Two depth cameras look out of the front of a hotel robot, and this cover closes the recess they sit in, at a height where luggage may knock it. Measure from a vertical axis and from the floor. Each camera's front is 222 mm from the axis, 263 mm high and turned 24 degrees to its side; it is 54 × 17 mm, with 7 mm lenses at its middle and 14 mm to either side. The recess has a floor 243 mm high and 282 mm wide, 14 mm corner radii, ends that lean outward 30 degrees from vertical, and a cover above it at 288 mm. The surrounding surface has a radius of 232 mm, which the part must not pass. It is bonded into the recess, which is moulded in ABS, and 1,000 are needed a year.

Nothing may stand before the lenses, and the cover must survive knocks. It is a 2.5 mm shell of black polycarbonate, injection moulded in a polished tool.

The shell follows a 224 mm radius. Round each camera it rises 5 mm to a flat face that is square to the line of sight, so the wall clears the camera's front at 222 mm. A low bridge, 2 mm proud, joins the two faces.

Each face has an open slot, 42 × 17 mm seen from the front. The slots run straight forward, not along the cameras' 24 degrees, so they form in the direction in which the mould opens and need no slides. The inside corners at the roots of faces and bridge have a 1.25 mm radius. So do the two that run along the hollow behind the bridge, and those where the bridge meets the faces, as polycarbonate cracks from sharp corners when it is knocked. The bridge's outer corners have it too, so that the radius at its ends runs on without a break.

The outline keeps 0.1 mm from the recess's floor for the bond. That would be too little at the ends: the part is 332 mm wide at its top, and at that width part and recess can each be about 0.4 mm off, which makes 0.4 mm on each side. A wide part would then ride up the leaning ends by 0.5 mm and leave its floor. So ends and corners stand 0.4 mm further in, which leaves a gap of 0.5 mm there, measured sideways. A two-part polyurethane adhesive fills it. The top edge ends at 287 mm, 1 mm under the cover above, and hides the gate.

The model, in FreeCAD:

```python
"""Sensor pod. The front faces -y, z = 0 is the floor, and the brief's vertical axis stands at x = 0, y = -18."""

import math
import FreeCAD as App
import Part
from FreeCAD import Vector

THIN_WALL = 2.5
THIN_INSIDE_R = THIN_WALL / 2
SIDES = (1, -1)
UP = Vector(0, 0, 1)
OVAL_SHIFT = 18
NOTCH_Z, NOTCH_X, NOTCH_R, NOTCH_LEAN = 243, 141, 14, 30
POD_R, POD_EYE_ANGLE, POD_EYE_Z, POD_EYE, POD_EYE_PROUD, POD_BRIDGE = 224, 24, 263, (50, 20), 5, (10, 2)
TRIM_Z = 288
PLAY = 0.1
END_PLAY = 0.4  # on each side, as pod and recess can both be off in width

AXIS_POINT = Vector(0, -OVAL_SHIFT, POD_EYE_Z)
TO_FRONT = App.Rotation(Vector(1, 0, 0), 90)


def slot(length, width, placement):
    """The outline of a slot; length is overall."""
    r = width / 2
    x = length / 2 - r
    wire = Part.Wire([
        Part.LineSegment(Vector(-x, -r, 0), Vector(x, -r, 0)).toShape(),
        Part.Arc(Vector(x, -r, 0), Vector(x + r, 0, 0), Vector(x, r, 0)).toShape(),
        Part.LineSegment(Vector(x, r, 0), Vector(-x, r, 0)).toShape(),
        Part.Arc(Vector(-x, r, 0), Vector(-x - r, 0, 0), Vector(-x, -r, 0)).toShape(),
    ])
    wire.Placement = placement
    return wire


def notch(inset, play=0):
    """The recess that the pod stands in, up to the pod's top; inset makes it smaller, and play moves its ends inward."""
    lean = math.radians(NOTCH_LEAN)
    low, high = NOTCH_Z + inset, TRIM_Z - 1
    x_low, x_high = [NOTCH_X - play + (z - NOTCH_Z) * math.tan(lean) - inset / math.cos(lean) for z in (low, high)]
    corners = [Vector(x, -100, z) for x, z in ((x_low, low), (x_high, high), (-x_high, high), (-x_low, low))]
    block = Part.Face(Part.makePolygon(corners + corners[:1])).extrude(Vector(0, -200, 0))
    lower = [e for e in block.Edges
             if abs(e.CenterOfMass.y + 200) < 0.01 and abs(e.CenterOfMass.z - low) < 0.01]
    return block.makeFillet(NOTCH_R - inset, lower)


def pod_eye(side, r):
    """The plane in which one of the pod's two depth cameras looks out."""
    turn = App.Rotation(UP, side * POD_EYE_ANGLE) * TO_FRONT
    return App.Placement(AXIS_POINT + turn.multVec(Vector(0, 0, r)), turn)


def pod_bridge(inset):
    """A low bridge runs from eye to eye; its front corners are round, outside and in the hollow."""
    height, proud = POD_BRIDGE
    r = THIN_INSIDE_R
    base = (height + 4 * proud - inset) / 2
    top = base - 2 * proud

    def at(out, up):
        return Vector(0, -OVAL_SHIFT - POD_R + inset - out, POD_EYE_Z + up)

    def corner(side, angle):
        a = math.radians(angle)
        up = top - r * math.tan(math.radians(22.5)) + r * math.sin(a)
        return at(proud - r + r * math.cos(a), side * up)

    profile = Part.Face(Part.Wire([
        Part.LineSegment(at(-proud, -base), corner(-1, 45)).toShape(),
        Part.Arc(corner(-1, 45), corner(-1, 22.5), corner(-1, 0)).toShape(),
        Part.LineSegment(corner(-1, 0), corner(1, 0)).toShape(),
        Part.Arc(corner(1, 0), corner(1, 22.5), corner(1, 45)).toShape(),
        Part.LineSegment(corner(1, 45), at(-proud, base)).toShape(),
        Part.LineSegment(at(-proud, base), at(-proud, -base)).toShape(),
    ]))
    profile.rotate(AXIS_POINT, UP, -POD_EYE_ANGLE)
    return profile.revolve(AXIS_POINT, UP, 2 * POD_EYE_ANGLE)


def pod_form(inset):
    drum = Part.makeCylinder(POD_R - inset, 160, AXIS_POINT - Vector(0, 0, 80))
    r = POD_R + POD_EYE_PROUD - inset
    eyes = []
    for side in SIDES:
        root = slot(POD_EYE[0] + 20 - 2 * inset, POD_EYE[1] + 14 - 2 * inset, pod_eye(side, r - 11))
        front = slot(POD_EYE[0] + 7 - 2 * inset, POD_EYE[1] + 6 - 2 * inset, pod_eye(side, r))
        eyes.append(Part.makeLoft([root, front], True, True))
    return drum.fuse([pod_bridge(inset)] + eyes)


def edges_on(edges, plane):
    """The edges that lie in a plane."""
    inverse = plane.inverse()
    return [e for e in edges if all(abs(inverse.multVec(v).z) < 0.01 for v in e.discretize(5)[1:-1])]


def bridge_ends(edges):
    """The corners where the bridge meets the faces: short edges between the shell's radius and the bridge's."""
    height, proud = POD_BRIDGE

    def is_end(edge):
        points = edge.discretize(5)[1:-1]
        return (edge.Length < 2 * height and abs(points[1].x) > 1
                and all(0.01 < math.hypot(v.x, v.y + OVAL_SHIFT) - POD_R < proud + 0.01 for v in points))

    return [e for e in edges if is_end(e)]


pod = pod_form(0).cut(pod_form(THIN_WALL))

hollow_edges = []
for side in SIDES:
    hollow_edges += edges_on(pod.Edges, pod_eye(side, POD_R + POD_EYE_PROUD - THIN_WALL))
pod = pod.makeFillet(THIN_INSIDE_R, hollow_edges)

# the roots of eyes and bridge, and the bridge's ends
skin = max(pod.Faces, key=lambda f: f.Area)
outer_wire = skin.OuterWire
roots = [e for w in skin.Wires if not w.isSame(outer_wire) for e in w.Edges]
pod = pod.makeFillet(THIN_INSIDE_R, roots + bridge_ends(pod.Edges))

pod = pod.common(notch(PLAY, END_PLAY))

for side in SIDES:
    x = pod_eye(side, POD_R + 4).Base.x
    window = slot(POD_EYE[0] * 0.84, POD_EYE[1] - 3, App.Placement(Vector(x, -190, POD_EYE_Z), TO_FRONT))
    pod = pod.cut(Part.Face(window).extrude(Vector(0, -60, 0)))

result = pod
Part.show(result)
```
